We need a one-way seal for the ring-shaped passage between a brass seat and the 6.4 mm chamber round it. It must let supply air pass from above with little pressure, and block exhaust air from below at up to 0.9 MPa. It is held by a groove in the seat, 3.8 mm across and 1.3 mm long. Above the groove is a flange 5.8 mm across and 0.8 mm thick, over which the seal is fitted; below is a neck of 4.3 mm, with 3.4 mm of free height. The air carries traces of oil. Yearly use is 80,000.

A skirt that opens downward works in both directions without a spring: exhaust air spreads it against the chamber, and supply air folds it in. I press it in soft nitrile, 60 Shore A, which stands oil and stretches the 61% needed to pass the flange.

The hub has a 3.6 mm bore, so it grips the 3.8 mm groove, and is 1.2 mm long. Its outside matches the flange at 5.8 mm. The flange therefore backs the whole heel against exhaust pressure, and 0.3 mm stays open round it for supply air.

The skirt is 1.8 mm long and flares to 6.6 mm, pressing 0.1 mm onto the chamber wall. It thins from about 0.8 mm at the hub to 0.65 mm at the lip, so the lip moves first. I expect it to lift at about 0.02 MPa, to be confirmed by test.

The model, in CadQuery:

```python
"""Check seal."""

import cadquery as cq

FINE_EDGE = 0.2
CHAMBER_D = 6.4
SEAT_NECK_D = 4.3
SEAT_FLANGE_D = 5.8
CHECK_BORE, CHECK_HUB_D, CHECK_HUB_L = 3.6, SEAT_FLANGE_D, 1.2
CHECK_SKIRT_L, CHECK_LIP_T, CHECK_SQUEEZE = 1.8, 0.65, 0.1  # nitrile, 60 Shore A: it lifts at 0.2 bar and is open 0.2 at 0.7 bar

lip_d = CHAMBER_D + 2 * CHECK_SQUEEZE
seal = (
    cq.Workplane("XZ")
    .moveTo(CHECK_BORE / 2, 0)
    .lineTo(CHECK_BORE / 2, CHECK_HUB_L)
    .lineTo(CHECK_HUB_D / 2, CHECK_HUB_L)
    .lineTo(CHECK_HUB_D / 2, FINE_EDGE)
    # The skirt points down: exhaust air from below spreads it, supply air from above folds it in
    .lineTo(lip_d / 2, -CHECK_SKIRT_L)
    .lineTo(lip_d / 2 - CHECK_LIP_T, -CHECK_SKIRT_L)
    .lineTo(SEAT_NECK_D / 2, 0)
    .close()
    .revolve(360, (0, 0), (0, 1))
)

result = seal
```
